- Flameproof housing for the worm drive that turns a 34 kg camera head.
- Datum: pan axis and the flat steel lid that the case stands on, open side down.
- On top: a column with a 60 mm spigot, a 112 mm foot and four M6 screws on a 92 mm circle. The head's centre is about 380 mm higher; allow 1 g sideways.
- Hung inside the roof: worm bracket, M5 at (−41, 37) and (46, 16); circuit board, M3 at x = 58 and 124, y = −36 and 6; slip ring post, M4 at (−43, 12).
- These fill x = −49 to 129, y = −40 to 58, and hang 67 mm down.
- Cable gland M20 × 1.5 in the −x end, at y = −20, 31 mm over the lid.
- 7.5 bar inside. The lid joint needs 8 mm of flame path between seal and screw holes.
- Hosed down outdoors.
- 100 a year.

At 100 a year a casting would need a pattern and still have every joint machined, so the case is milled from a block of 6061-T6, with half of the outline and of the long screw holes cut from each side.

The contents set the pocket: 192 × 103 mm and 69 mm deep, which leaves 2 mm under the lowest screw head.

The lid joint sets the walls. A 24 mm wall holds the seal groove, 9.2 mm of flame path, a 6.6 mm screw hole and 3.2 mm outside it. It also gives the gland a long thread.

The roof is 14 mm, so that blind threads from above and below keep at least 3 mm of metal. The head's side load is 34 × 9.81 × 0.38 = 127 N·m, or about 1.4 kN on a column screw.

Eight M6 screws go right through to the lid. Pressure loads each with roughly 2 kN. The second place in each row is left out: at the nearer wall the column's foot would cover the screw's head.

The part in CadQuery (millimetres):

```python
"""Pan case, open below. Z is the pan axis, upward; z = 0 is the worm wheel's middle plane, 42 over the lid."""

import math
import cadquery as cq

SIDES = (-1, 1)
FINE = 1.5  # pitch of fine threads, such as the gland's
PITCH = {3: 0.5, 4: 0.7, 5: 0.8, 6: 1, 8: 1.25, 10: 1.5, 12: 1.75, 20: FINE, 25: FINE}
TAP_DRILL = {3: 2.5, 4: 3.3, 5: 4.2, 6: 5, 8: 6.8, 10: 8.5, 12: 10.2, 20: 18.5, 25: 23.5}
CLEAR = {3: 3.4, 4: 4.5, 5: 5.5, 6: 6.6, 8: 9, 10: 11, 12: 13.5}
GLAND_M = 20
MOUNT_Z = 27
MOUNT_HOLES = [(-41, 37), (46, 16)]
AXIS_BOARD = (74, 50)
AXIS_BOARD_AT = (91, -15)
BOARD_EDGE = 4
CASE_POCKET, CASE_WALL, CASE_DEPTH, CASE_H, CASE_EDGE, CASE_R = (-52, 140, -41, 62), 24, 69, 83, 6.5, 10
CASE_CORD_EDGE = 3.25
CASE_GROOVE = (3.5, 1.9)
COLUMN_BOLTS = 92
COLUMN_SPIGOT = 60
PAN_GLAND_AT = (-20, -11)
RING_POST = (4, 7, 60)
RING_POST_AT = (-43, 12)


def tan(degrees):
    return math.tan(math.radians(degrees))


def polar(radius, degrees):
    return (radius * math.cos(math.radians(degrees)), radius * math.sin(math.radians(degrees)))


def bolt_circle(diameter, count, start=0):
    return [polar(diameter / 2, start + 360 * k / count) for k in range(count)]


def corners(width, depth):
    return [(i * width / 2, j * depth / 2) for i in SIDES for j in SIDES]


CASE_LOOP = ([CASE_POCKET[k + 1] - CASE_POCKET[k] + 2 * CASE_CORD_EDGE for k in (0, 2)], CASE_R + CASE_CORD_EDGE)
CASE_FOOT = (sum(CASE_POCKET[:2]) / 2, sum(CASE_POCKET[2:]) / 2, MOUNT_Z - CASE_DEPTH)
CASE_OUTLINE = tuple(v + way * CASE_WALL for v, way in zip(CASE_POCKET, SIDES * 2))
CASE_HOLES = [(CASE_OUTLINE[0] + CASE_EDGE + k * (CASE_OUTLINE[1] - CASE_OUTLINE[0] - 2 * CASE_EDGE) / 4, y) for k in (0, 2, 3, 4) for y in (CASE_OUTLINE[2] + CASE_EDGE, CASE_OUTLINE[3] - CASE_EDGE)]
AXIS_BOARD_HOLES = corners(AXIS_BOARD[0] - 2 * BOARD_EDGE, AXIS_BOARD[1] - 2 * BOARD_EDGE)
AXIS_STANDOFFS = [(AXIS_BOARD_AT[0] + x, AXIS_BOARD_AT[1] + y) for x, y in AXIS_BOARD_HOLES]


def revolved(*section):
    """Revolves a section about Z. A corner is (diameter, z)."""
    return cq.Workplane("XZ").polyline([(d / 2, z) for d, z in section]).close().revolve(360, (0, 0), (0, 1))


def block(x0, x1, y0, y1, z0, z1, radius):
    return (
        cq.Workplane(origin=((x0 + x1) / 2, (y0 + y1) / 2, z0))
        .box(x1 - x0, y1 - y0, z1 - z0, centered=(True, True, False))
        .edges("|Z")
        .fillet(radius)
    )


def tapped(size, grip, on, at):
    """Blind threads for screws that go in by grip: the tap and the drill each run 1.5 pitches further."""
    thread, core = grip + 1.5 * PITCH[size], TAP_DRILL[size]
    deep = thread + 1.5 * PITCH[size]
    hole = revolved((0, 0), (size, 0), (size, -thread), (core, -thread), (core, -deep), (0, -deep - core / 2 / tan(59))).val()
    return cq.Workplane(on).pushPoints(at).eachpoint(lambda loc: hole.moved(loc), useLocalCoordinates=True)


def cord_groove(size, radius, section, at):
    """Goes up from a point, along a rounded rectangle."""
    width, depth = section
    outer, inner = [
        cq.Workplane(origin=at)
        .box(size[0] + way * width, size[1] + way * width, depth, centered=(True, True, False))
        .edges("|Z")
        .fillet(radius + way * width / 2)
        for way in (1, -1)
    ]
    return outer.cut(inner)


CASE_ENTRY = cq.Plane((CASE_OUTLINE[0], *PAN_GLAND_AT), (0, 1, 0), (-1, 0, 0))

low = MOUNT_Z - CASE_DEPTH
top = cq.Plane((0, 0, low + CASE_H), (1, 0, 0), (0, 0, 1))
ceiling = cq.Plane((0, 0, MOUNT_Z), (1, 0, 0), (0, 0, -1))

case = (
    block(*CASE_OUTLINE, low, low + CASE_H, CASE_EDGE)
    .cut(block(*CASE_POCKET, low, MOUNT_Z, CASE_R))
    .cut(cord_groove(*CASE_LOOP, CASE_GROOVE, CASE_FOOT))
    .cut(revolved((0, MOUNT_Z), (COLUMN_SPIGOT, MOUNT_Z), (COLUMN_SPIGOT, low + CASE_H - 1), (COLUMN_SPIGOT + 2, low + CASE_H), (0, low + CASE_H)))
    .cut(cq.Workplane(top).pushPoints(CASE_HOLES).circle(CLEAR[6] / 2).extrude(-CASE_H))
    .cut(tapped(6, 6, top, bolt_circle(COLUMN_BOLTS, 4)))
    .cut(tapped(5, 7, ceiling, [(x, -y) for x, y in MOUNT_HOLES]))
    .cut(tapped(3, 6, ceiling, [(x, -y) for x, y in AXIS_STANDOFFS]))
    .cut(tapped(RING_POST[0], 6, ceiling, [(RING_POST_AT[0], -RING_POST_AT[1])]))
    .cut(cq.Workplane(CASE_ENTRY).circle(GLAND_M / 2).extrude(-CASE_WALL))
)

result = case
```
